Design the centre of a small robot's drive wheel, between the motor shaft and a rubber tyre. The shaft is 3 mm with a flat that leaves 2.5 mm; the flat is 7 mm long and runs to the shaft's end. The tyre's middle must stand 4.25 mm outward from the flat's inner end. The tyre is 6.5 mm wide, with a bore of 27.3 mm and a groove in its middle 1.6 mm wide and 0.7 mm deep, and it should be stretched by 0.7 mm on the diameter. The motor stalls at 29 mN m. Wheels are fitted by hand without adhesive, indoors, at 20,000 a year.

The tyre sets the rim: 28 mm across, 6.5 mm wide, with a ridge 1.6 × 0.7 mm. It is injection moulded in ABS and parted in the middle of the ridge, where the tyre hides the gate.

The D bore is 0.06 mm over the shaft. Four crush ribs, 4.5 mm long, each reach 0.05 mm into the shaft's place and give the grip. A 1 mm slit from the bore into a window lets the bore spring. A 1 mm boss on the inner face meets the end of the flat, so pressing the hub home sets the wheel's place.

The flat carries the torque. With pressure rising evenly across half the flat, its peak is 3 × 29 / (1.118² × 7) = 10 MPa, low for ABS.

Three spokes, 4 mm wide, separate three windows. Solid spokes would sink, so they are cored from the inner face to 1.4 mm walls.

The part in CadQuery (millimetres):

```python
"""Hub. z is the axle, +z outward from the motor. z = 0 is the tyre's middle, so the flat's inner end is at z = -4.25; the flat faces +y."""

import math
import cadquery as cq

SIDES = (-1, 1)  # toward -x, toward +x
DRAFT = 0.5
LEAD_IN = 0.3
RIM_D = 28
WHEEL_W = 6.5
RIDGE_W, RIDGE_H = 1.6, 0.7  # keeps the tyre on the rim
WINDOWS, WINDOW_R, WINDOW_CORNER, WINDOW_ROOT, SPOKE_W = 3, 11, 1.8, 3.7, 4
HUB_BOSS_D, HUB_BOSS_H = 6.4, 1
HUB_WALL, HUB_CORE_D, HUB_CORE_R = 1.4, 2.8, (4.2, 11)  # solid spokes would sink, so they are cored out from the inner face
HUB_SLIT = 1  # 0.8 is too thin a blade for the mould
HUB_PLAY, HUB_GRIP = 0.06, 0.1  # the D bore is this much over the shaft, and its crush ribs this much under
HUB_RIB_D, HUB_RIB_L, HUB_RIB_X, HUB_RIB_ANGLE = 0.6, 4.5, 0.6, 35  # two on the flat, two below the middle
SHAFT_D = 3
SHAFT_FLAT = 2.5


def span(ends):
    return ends[1] - ends[0]


def hub_window():
    """The window at -y, between two spokes."""
    half_angle = math.pi / WINDOWS
    root_x = WINDOW_ROOT * math.tan(half_angle) - SPOKE_W / 2 / math.cos(half_angle)
    end_angle = half_angle - math.asin(SPOKE_W / 2 / WINDOW_R)
    end_x, end_y = WINDOW_R * math.sin(end_angle), -WINDOW_R * math.cos(end_angle)
    sketch = (
        cq.Sketch()
        .segment((-end_x, end_y), (-root_x, -WINDOW_ROOT))
        .segment((root_x, -WINDOW_ROOT))
        .segment((end_x, end_y))
        .arc((0.0, -WINDOW_R), (-end_x, end_y))
        .assemble()
        .vertices()
        .fillet(WINDOW_CORNER)
        .reset()
    )
    return cq.Workplane("XY").placeSketch(sketch).extrude(WHEEL_W / 2, taper=-2 * DRAFT).mirror("XY", union=True)


def hub_cores():
    """A blade along each spoke, and a pin where the spoke meets the rim."""
    core_w = SPOKE_W - 2 * HUB_WALL
    inner_face = cq.Workplane("XY", origin=(0, 0, -WHEEL_W / 2))
    blades = (
        inner_face.polarArray(sum(HUB_CORE_R) / 2, 90, 360, WINDOWS)
        .slot2D(span(HUB_CORE_R) + core_w, core_w)
        .extrude(WHEEL_W - HUB_WALL, taper=DRAFT)
    )
    pins = (
        cq.Workplane("XY", origin=(0, 0, -WHEEL_W / 2))
        .polarArray(HUB_CORE_R[1], 90, 360, WINDOWS)
        .circle(HUB_CORE_D / 2)
        .extrude(WHEEL_W - HUB_WALL, taper=DRAFT)
    )
    return blades.union(pins)


half, rim = WHEEL_W / 2, RIM_D / 2
flat, rib = SHAFT_FLAT - SHAFT_D / 2, (HUB_RIB_D - HUB_GRIP) / 2

# rim and ridge fall away from the parting in the middle
hub = (
    cq.Workplane("XZ")
    .polyline([(0, 0), (rim + RIDGE_H, 0), (rim + RIDGE_H - 0.02, RIDGE_W / 2), (rim, RIDGE_W / 2), (rim - 0.03, half - LEAD_IN), (rim - 0.03 - LEAD_IN, half), (0, half)])
    .close()
    .revolve(360, (0, 0, 0), (0, 1, 0))
    .mirror("XY", union=True)
)
boss = (
    cq.Workplane("XZ")
    .polyline([(0, -half), (0, -half - HUB_BOSS_H), (HUB_BOSS_D / 2 - 0.2, -half - HUB_BOSS_H), (HUB_BOSS_D / 2, -half)])
    .close()
    .revolve(360, (0, 0, 0), (0, 1, 0))
)
hub = hub.union(boss)

window = hub_window()
for i in range(WINDOWS):
    hub = hub.cut(window.rotate((0, 0, 0), (0, 0, 1), i * 360 / WINDOWS))
# the windows' edges on both faces; the round edges of rim and boss are centred on the axle
hub = (
    hub.edges()
    .filter(lambda e: abs(abs(e.Center().z) - half) < 0.01 and math.hypot(e.Center().x, e.Center().y) > 1)
    .fillet(LEAD_IN)
)
hub = hub.cut(hub_cores())

# D bore for the motor shaft: 3, and 2.5 over the flat
bore_r, bore_flat = (SHAFT_D + HUB_PLAY) / 2, flat + HUB_PLAY / 2
bore_x = math.sqrt(bore_r**2 - bore_flat**2)
bore = (
    cq.Workplane("XY")
    .moveTo(-bore_x, bore_flat)
    .threePointArc((0, -bore_r), (bore_x, bore_flat))
    .close()
    .extrude(WHEEL_W, both=True)
)
hub = hub.cut(bore)
hub = hub.faces("<Z").edges(cq.selectors.RadiusNthSelector(0)).chamfer(LEAD_IN)

# crush ribs grip the shaft and spare the hub
ribs = (
    cq.Workplane("XY", origin=(0, 0, half))
    .pushPoints([(side * HUB_RIB_X, flat + rib) for side in SIDES])
    .circle(HUB_RIB_D / 2)
    .polarArray(SHAFT_D / 2 + rib, 180 + HUB_RIB_ANGLE, 180 - 2 * HUB_RIB_ANGLE, 2)
    .circle(HUB_RIB_D / 2)
    .extrude(-HUB_RIB_L)
)
hub = hub.union(ribs)

# the slit lets the bore spring
slit = (
    cq.Workplane("XY")
    .center(0, -WINDOW_R / 4)
    .rect(HUB_SLIT, WINDOW_R / 2)
    .extrude(WHEEL_W, taper=-DRAFT)
    .mirror("XY", union=True)
)
hub = hub.cut(slit)

result = hub
```
